- Job: in a small robot's shoulder, the upper arm turns between two cheeks on a cross bar. One cheek is driven; this is the other, which only supports.
- Datum: the arm's turning axis, and the plane of the bar's end face, with z away from the arm; mm.
- Arm: a plastic peg 7 across on the axis, from the holder's floor at z = -3.5 to z = -0.5. It turns through 150 degrees.
- Bar: end face at z = 0, 12.4 wide and 4.2 thick, centred 17.3 from the axis. It has a tenon 1.4 x 4.4, 1.4 high, and pilots for 1.7 x 8 screws 4.2 either side, 5.1 deep.
- Load: up to 16 N across the peg, from a push on the hand.
- It must come off by itself for repair. Dry rooms. 10,000 a year.

Sixteen newtons is little for a plastic plate, so stiffness and a good bearing matter more than strength. A ring 3.2 mm high stands on the inner face, bored 7.25 mm for the 7 mm peg, with a lead-in. It stops 0.3 mm short of the holder's floor.

The plate is 12.4 mm wide and 3.5 thick, moulded in ABS, and round about the axis. An 8 mm screw through it still bites 4.5 mm into the bar. A blind mortise takes the tenon with 0.1 mm of play, which places the bore within 0.05 mm along the plate. Across the plate the short tenon lets the cheek swing by 17.3 × 0.1 / 4.4 = 0.4 mm at the bore, no better than the loose screw holes. So the two screws are tightened last, with the peg in the ring and the arm on its driven cheek.

A window of 6.9 by 4.8 mm saves plastic. Beside it, 16 N along the plate, 3.6 mm off its middle, gives 16 × 3.6 / 15.5 + 16 / 27 = 4.3 MPa. As the arm turns, the same load also comes across the plate, and that is worse. Each strip beside the window, 3.8 by 3.5 mm, then bends as a beam 6.9 mm long, held at both ends: 8 × 3.45 / 8.4 = 3.3 MPa in the plate's plane, 16 × 3.6 / 8.6 × 3.45 / 7.8 = 3.0 MPa from the twist, and 16 × 9.75 / 8.6 / 13.3 = 1.4 MPa of pull. Together that is 7.7 MPa, far below the 40 MPa or so at which ABS yields.

The model, in CadQuery:

```python
"""Idler cheek."""

import cadquery as cq

LEAD_IN = 0.3
CLEAR_D = 1.9
PEG_D = 7
PEG_PLAY = 0.25
RING_D = 11
RING_H = 3.2
PLATE_T = 3.5
PLATE_W = 12.4
SCREW_Y = 4.2
BAR_T = 4.2
CORNER_R = 2
TENON_T, TENON_W, TENON_H, TENON_PLAY = 1.4, 4.4, 1.4, 0.1  # locates a plate on its bar, and clocks it roughly
MARK_D, MARK_DEPTH = 1.8, 0.25
CHEEK_REACH = 17.3


def idler_ring():
    """The bearing for a holder's peg, on a cheek whose inner face is the plane."""
    r, outer = (PEG_D + PEG_PLAY) / 2, RING_D / 2
    return (
        cq.Workplane("XZ")
        .polyline([(r, 0.2), (outer, 0.2), (outer - 0.1, -RING_H), (r + LEAD_IN, -RING_H), (r, LEAD_IN - RING_H)])
        .close()
        .revolve(360, (0, 0), (0, 1))
    )


def square_ended_plate(reach):
    """A fork's cheek: round at the pivot, with two screw holes at reach."""
    y, end = PLATE_W / 2, reach + BAR_T / 2
    plate = (
        cq.Workplane("XY")
        .moveTo(0, -y)
        .lineTo(end - CORNER_R, -y)
        .tangentArcPoint((end, CORNER_R - y), relative=False)
        .lineTo(end, y - CORNER_R)
        .tangentArcPoint((end - CORNER_R, y), relative=False)
        .lineTo(0, y)
        .threePointArc((-y, 0), (0, -y))
        .close()
        .extrude(PLATE_T, taper=1)
    )
    return screw_holes(plate, reach)


def screw_holes(plate, x):
    """Two screw holes, and between them the blind mortise for the bar's tenon."""
    return (
        plate.pushPoints([(x, -SCREW_Y), (x, SCREW_Y)])
        .circle(CLEAR_D / 2)
        .cutBlind(PLATE_T)
        .moveTo(x, 0)
        .rect(TENON_T + TENON_PLAY, TENON_W + TENON_PLAY)
        .cutBlind(TENON_H + 0.2)
    )


window = cq.Sketch().rect(13.2 - 6.3, 2 * 2.4).vertices().fillet(0.8).reset()

cheek = (
    square_ended_plate(CHEEK_REACH)
    .copyWorkplane(cq.Workplane("XY", origin=(0, 0, PLATE_T)))
    .placeSketch(window.moved(cq.Location(cq.Vector((6.3 + 13.2) / 2, 0, 0))))
    .cutBlind(-PLATE_T, taper=1)
    .moveTo(4.3, 0)
    .circle(MARK_D / 2)
    .cutBlind(-MARK_DEPTH, taper=30)
    .union(idler_ring())
)

result = cheek
```
